- Upper link of the left leg in a small teaching robot, between hip and knee.
- Datum: the hip axis where it meets this link's inner face; x outward, y back, z up, in mm.
- Hip: a four-armed servo horn fills x = 0.1 to 3.8, long arms vertical, 17.2 over the tips. Two screws, 6 from the axis, reach 3.5 beyond it. Its centre screw is driven from outside.
- Knee servo: axis at y = 0, z = −77.7, shaft outward, ears seated at x = −1.4. Case 22.8 × 12.2, 15.9 deep, shaft 6.1 from its lower end.
- The link swings 30° back and 60° forward past the pelvis, a block 36 deep that ends 12.2 below the axis, with its side at x = −11.2.
- Two flat leads, 1.1 thick, climb the back; their spare length needs a place.
- Up to 5.5 N along the leg and 0.21 N m at each axis.
- 100 a year, used indoors.

The link must carry a servo at one end and a horn at the other, and hide spare lead between them. I print it in PLA from filament, lying on its side, so the layers run along the leg and bending doesn't pull them apart.

The middle is an oval barrel, 28 × 32.6 mm, and hollow. A mouth 10.5 mm wide at the back lets the leads in, and a cable tie above it grips them.

The barrel's outer part carries on upward as the hip plate, 8.8 mm at its thickest. Behind the 3.8 mm horn pocket that leaves 5 mm for screws that need 3.5.

The rounded top would strike the pelvis at the ends of the swing. I cut away what the pelvis's lower corners sweep, plus 0.4 mm.

The knee servo sits in a frame 8.8 mm thick and 29.4 mm wide, which leaves about 7 mm at the narrower side of its window.

CAD program (build123d, mm):

```python
"""Left thigh."""

import math
from functools import cache
from build123d import *

CASE_L, CASE_W = 22.8, 12.2
CASE_UP, CASE_DOWN = 6.8, 15.9  # case above and below the ears' underside
CASE_SHORT = 6.1  # shaft from the nearer end of the case
CASE_MID = CASE_SHORT - CASE_L / 2
BOSS_H = 4
SPLINE_H = 3
SPLINE_TOP = CASE_UP + BOSS_H + SPLINE_H
WIRE_D = 1.1
HORN_HUB_D = 7.2
HORN_CAP = 1.2
HORN_ROOT_W = 6.9
HORN_TIP_W = 4
HORN_LONG = 16
HORN_CLIP = 8.6
HORN_TOP = SPLINE_TOP + HORN_CAP
HORN_SCREW_R = 6  # the holes in a horn's arms that are opened to a pilot's size
HORN_HOLES = (-HORN_SCREW_R, HORN_SCREW_R)
HORN_PILOT_D = 1.3
HORN_PILOT_L = 4
PILOT_D = 1.6
PILOT_L = 5.1
PILOT_POINT = 0.5
HEAD_BORE_D = 4.6
TIE_BEND = 0.5
TIE_SLOT_W = 3.5
TIE_SLOT_T = 2
LEAD_LOOP = (6, 3.6)
PLAY = 0.25  # each side of a servo case
END_PLAY, PILOT_PITCH = 0.9, 28.2  # the screws stand at the outer ends of the ears' holes
PILOTS = (CASE_MID - PILOT_PITCH / 2, CASE_MID + PILOT_PITCH / 2)
LEAD_NOTCH_W, LEAD_NOTCH_IN, LEAD_LAND, LEAD_ROOM = 4.4, 0.3, 5.8, 3.6
LEAD_IN = 0.4
LINK_GAP = 0.4  # between the gear cover and the driven link
LINK_FACE = CASE_UP + BOSS_H + LINK_GAP  # the driven link's face, from the ears
POCKET_DEPTH = HORN_TOP - LINK_FACE
HORN_CLEAR = 0.25
SLOT_W, NOTCH_DEPTH = HORN_TIP_W + 2 * HORN_CLEAR, 2.3  # the notches in the links' edges
SLOT_L = HORN_CLIP + 0.4  # a horn slot that ends blind
WINDOW_L, WINDOW_W, WINDOW_DEPTH = CASE_L + 2 * END_PLAY, CASE_W + 2 * PLAY, CASE_DOWN + 0.3
THROUGH = 60  # a cut that runs right out of its piece
TIE_SINK = LEAD_LOOP[0] - 2 * WIRE_D + TIE_SLOT_T  # how deep the tunnel of a tie over two flat leads goes
SKIN, RIB, CORE_TOP = 1.6, 1.4, 0.68  # walls of the cored pieces, and how far a core narrows under its bullet
THIGH_L = 77.7
HIP_RANGE = (-30, 60)
PELVIS_D = 36
PELVIS_LOW = 12.2
THIGH_AT, THIGH_RX, THIGH_RY, THIGH_TOP = (-5.2, 1.2), 14, 16.3, 9.4
THIGH_TIP, THIGH_BAND, THIGH_BARREL, THIGH_CONE, THIGH_CONE_END = -12.3, -30.6, -50.5, 5.5, 0.35
THIGH_FRAME_T = 8.8
THIGH_FRAME_D = 29.4
THIGH_FRAME_LOW = 11.3
KNEE_SEAT = -1.4
THIGH_CORE_TAPER, THIGH_MOUTH, THIGH_TIE_Z = 6.5, 10.5, -34.4  # its hollow takes the spare leads of knee and ankle, through a mouth under the tie
BAND_H, BAND_DEPTH, BULLET_STEP = 0.8, 0.7, 0.2
THIGH_BAND_H = 1.3
THIGH_CREASE_Y = -4.6
SEAM_W = 0.7
LOW, HIGH = (Align.CENTER, Align.CENTER, Align.MIN), (Align.CENTER, Align.CENTER, Align.MAX)
X, Y, Z = Vector(1, 0, 0), Vector(0, 1, 0), Vector(0, 0, 1)


def facing(at, shaft, lead):
    """The place of a servo or of a horn pocket: its z along the shaft, its x toward the case's short end."""
    return Plane(origin=at, x_dir=lead, z_dir=shaft).location


def block(x, y, z, mode=Mode.ADD):
    """A box between two values on each axis."""
    with Locations((sum(x) / 2, sum(y) / 2, sum(z) / 2)):
        Box(abs(x[1] - x[0]), abs(y[1] - y[0]), abs(z[1] - z[0]), mode=mode)


def both(half):
    return (-half, half)


@cache
def servo_seat(depth=WINDOW_DEPTH):
    """The window for a micro servo's case, with its lead-in, the notch that its lead passes through, and the two pilot holes."""
    with BuildPart() as seat:
        with BuildSketch():
            with Locations((CASE_MID, 0)):
                Rectangle(WINDOW_L, WINDOW_W)
        extrude(amount=-depth)
        with BuildSketch():
            with Locations((CASE_MID, 0)):
                Rectangle(WINDOW_L, WINDOW_W + 2 * LEAD_IN)
        with BuildSketch(Plane.XY.offset(-LEAD_IN)):
            with Locations((CASE_MID, 0)):
                Rectangle(WINDOW_L, WINDOW_W)
        loft(ruled=True)
        land = CASE_SHORT + END_PLAY
        with BuildSketch(Plane.XZ):
            Polygon((0, 0), (land + LEAD_NOTCH_IN, 0), (land, -LEAD_NOTCH_IN), (land, -LEAD_LAND), (CASE_SHORT + LEAD_ROOM, -LEAD_LAND),
                    (CASE_SHORT + LEAD_ROOM, -depth), (0, -depth), align=None)
        extrude(amount=LEAD_NOTCH_W / 2, both=True)
        with Locations(*[(x, 0, 0) for x in PILOTS]):
            Cylinder(PILOT_D / 2, PILOT_L - PILOT_POINT, align=HIGH)
            with Locations((0, 0, PILOT_POINT - PILOT_L)):
                Cone(PILOT_D / 2 - PILOT_POINT, PILOT_D / 2, PILOT_POINT, align=HIGH)
    return seat.part


def long_arms(back, ahead, clear=0):
    """The corners of a horn's tapered arms, from so far behind its axis to so far ahead."""
    half = lambda r: (HORN_ROOT_W - (HORN_ROOT_W - HORN_TIP_W) * abs(r) / (HORN_LONG - HORN_TIP_W / 2)) / 2 + clear
    flank = [(r, -half(r)) for r in sorted({-back, 0, ahead})]
    return flank + [(r, -y) for r, y in reversed(flank)]


@cache
def horn_pocket(back, ahead, across, bore=THROUGH):
    """The pocket of a clipped horn, with a slot along its long arms and one across if it has short arms, the pilots of its two screws,
    and the way to the centre screw, whose head bears on the horn."""
    hub = HORN_HUB_D / 2 + HORN_CLEAR
    with BuildPart() as pocket:
        with BuildSketch():
            Polygon(*long_arms(SLOT_L, SLOT_L, HORN_CLEAR), align=None)
            Circle(hub)
            with Locations(((ahead - back) / 2, 0)):
                Rectangle(back + ahead, SLOT_W)
            if across:
                Rectangle(SLOT_W, 2 * across)
        extrude(amount=POCKET_DEPTH)
        Cone(hub + LEAD_IN, hub, LEAD_IN, align=LOW)
        Cylinder(HEAD_BORE_D / 2, POCKET_DEPTH + bore, align=LOW)
        with Locations(*[(r, 0, POCKET_DEPTH) for r in HORN_HOLES]):
            Cylinder(HORN_PILOT_D / 2, HORN_PILOT_L - PILOT_POINT, align=LOW)
            with Locations((0, 0, HORN_PILOT_L - PILOT_POINT)):
                Cone(HORN_PILOT_D / 2, HORN_PILOT_D / 2 - PILOT_POINT, PILOT_POINT, align=LOW)
    return pocket.part


@cache
def band(loop, thick, wide):
    """A band round a tie's loop: what it holds runs along z, and its head would be on +x."""
    deep, across = loop
    with BuildPart() as ring:
        with BuildSketch():
            with Locations((-deep / 2, 0)):
                RectangleRounded(deep + 2 * thick, across + 2 * thick, TIE_BEND + thick)
                RectangleRounded(deep, across, TIE_BEND, mode=Mode.SUBTRACT)
        extrude(amount=wide / 2, both=True)
    return ring.part


def tie_way(loop):
    """The curved tunnel that leads a cable tie under a bar of its piece."""
    return band(loop, TIE_SLOT_T, TIE_SLOT_W)


@cache
def bullet(rx, ry, height):
    """A paraboloid that stands on an ellipse."""
    with BuildPart() as dome:
        with BuildSketch(Plane.XZ):
            with BuildLine():
                Bezier((rx, 0), (rx / 2, height), (0, height))
                Polyline((0, height), (0, 0), (rx, 0))
            make_face()
        revolve(axis=Axis.Z, revolution_arc=360)
        if ry != rx:
            scale(by=(1, ry / rx, 1))
    return dome.part


@cache
def barrel(rx, ry, height, rise, seam=BAND_H):
    """The round middle of a limb, standing on z = 0: a barrel, a seam, and a bullet that rises above them."""
    with BuildPart() as body:
        with BuildSketch():
            Ellipse(rx, ry)
        extrude(amount=height - seam)
        with BuildSketch():
            Ellipse(rx - BAND_DEPTH, ry - BAND_DEPTH)
        extrude(amount=height)
        with Locations((0, 0, height)):
            add(bullet(rx - BULLET_STEP, ry - BULLET_STEP, rise))
    return body.part


@cache
def core(rx, ry, straight, taper):
    """The hollow of a barrel and its bullet: eight-sided to print without support, flat behind the tie's tunnel."""
    corners, wall = [math.radians(45 * k + 22.5) for k in range(8)], RIB + BAND_DEPTH
    with BuildPart() as hollow:
        for z, size in ((SKIN, 1), (straight, 1), (straight + taper, CORE_TOP)):
            with BuildSketch(Plane.XY.offset(z)):
                Polygon(*[(size * (rx - wall) * math.cos(a), size * (ry - wall) * math.sin(a)) for a in corners], align=None)
        loft(ruled=True)
        block(both(rx), (ry - TIE_SINK - RIB, ry), (0, straight + taper), Mode.SUBTRACT)
    return hollow.part


def front_seam(at, rx, ry, top, height, to):
    """A barrel's seam, carried round its front as far as y = to."""
    with BuildPart() as seam:
        with BuildSketch(Plane(origin=(*at, top))):
            Rectangle(THROUGH, THROUGH)
            Ellipse(rx - BAND_DEPTH, ry - BAND_DEPTH, mode=Mode.SUBTRACT)
            with Locations((0, to - at[1])):
                Rectangle(THROUGH, THROUGH, align=(Align.CENTER, Align.MIN), mode=Mode.SUBTRACT)
        extrude(amount=-height)
    return seam.part


def swept_corner(depth, low, angles):
    """What the square end of a link, depth wide and low under its axis, sweeps between two angles."""
    with BuildSketch(Plane.YZ) as swept:
        for angle in angles:
            with Locations(Rot(0, 0, angle)):
                with Locations((0, -low)):
                    Rectangle(2 * THROUGH, THROUGH, align=(Align.CENTER, Align.MIN))
        Circle(math.hypot(depth / 2, low), mode=Mode.INTERSECT)
    return swept.sketch


KNEE_SEAT_AT = facing((KNEE_SEAT, 0, -THIGH_L), X, -Z)
THIGH_TIE = facing((THIGH_AT[0], THIGH_AT[1] + THIGH_RY + 2 * WIRE_D, THIGH_TIE_Z), Z, Y)


@cache
def make_left_thigh():
    x, y = THIGH_AT
    with BuildPart() as thigh:
        with Locations((x, y, THIGH_BARREL)):
            add(barrel(THIGH_RX, THIGH_RY, THIGH_BAND - THIGH_BARREL, THIGH_TIP - THIGH_BAND, THIGH_BAND_H))
        # the bullet's inner side is relieved where the pelvis passes in the hip's full range
        with Locations((-LINK_FACE + LINK_GAP, 0, 0)):
            add(extrude(swept_corner(PELVIS_D + 2 * LINK_GAP, PELVIS_LOW + LINK_GAP, HIP_RANGE), amount=-THIGH_RX, dir=X, mode=Mode.PRIVATE), mode=Mode.SUBTRACT)
        with BuildSketch(Plane(origin=(x, y, THIGH_BARREL))):
            Ellipse(THIGH_RX, THIGH_RY)
        with BuildSketch(Plane(origin=(x, y, THIGH_BARREL - THIGH_CONE))):
            Ellipse(THIGH_RX * THIGH_CONE_END, THIGH_RY * THIGH_CONE_END)
        loft()
        # hip plate: the outer part of the barrel, carried up, its two edges blunted to two beads
        with BuildSketch(Plane.XY.offset(THIGH_TOP)):
            with Locations(THIGH_AT):
                Ellipse(THIGH_RX, THIGH_RY)
            with Locations((0, y)):
                Rectangle(THROUGH, THIGH_FRAME_D, align=(Align.MIN, Align.CENTER), mode=Mode.INTERSECT)
        extrude(amount=THIGH_BAND - THIGH_BAND_H - THIGH_TOP)
        add(front_seam(THIGH_AT, THIGH_RX, THIGH_RY, THIGH_BAND, THIGH_BAND_H, THIGH_CREASE_Y), mode=Mode.SUBTRACT)
        crease = x + THIGH_RX * math.sqrt(1 - ((THIGH_CREASE_Y - y) / THIGH_RY) ** 2)
        block((crease - SEAM_W, THROUGH), (THIGH_CREASE_Y - SEAM_W, THIGH_CREASE_Y), (THIGH_BAND, THIGH_TOP), Mode.SUBTRACT)
        block((KNEE_SEAT - THIGH_FRAME_T, KNEE_SEAT), (y - THIGH_FRAME_D / 2, y + THIGH_FRAME_D / 2), (-THIGH_L - THIGH_FRAME_LOW, THIGH_BARREL))
        with Locations(facing((0, 0, 0), X, -Z)):
            add(horn_pocket(THROUGH, SLOT_L, SLOT_L), mode=Mode.SUBTRACT)
        block((0, NOTCH_DEPTH), (-THROUGH, 0), both(SLOT_W / 2), Mode.SUBTRACT)
        with Locations(KNEE_SEAT_AT):
            add(servo_seat(), mode=Mode.SUBTRACT)
        with Locations((x, y, THIGH_BARREL)):
            add(core(THIGH_RX, THIGH_RY, THIGH_BAND - THIGH_BARREL, THIGH_CORE_TAPER), mode=Mode.SUBTRACT)
            block(both(THIGH_MOUTH / 2), (0, THIGH_RY), (SKIN, SKIN + THIGH_MOUTH), Mode.SUBTRACT)
        with Locations(THIGH_TIE):
            add(tie_way(LEAD_LOOP), mode=Mode.SUBTRACT)
    return thigh.part


result = make_left_thigh()
```
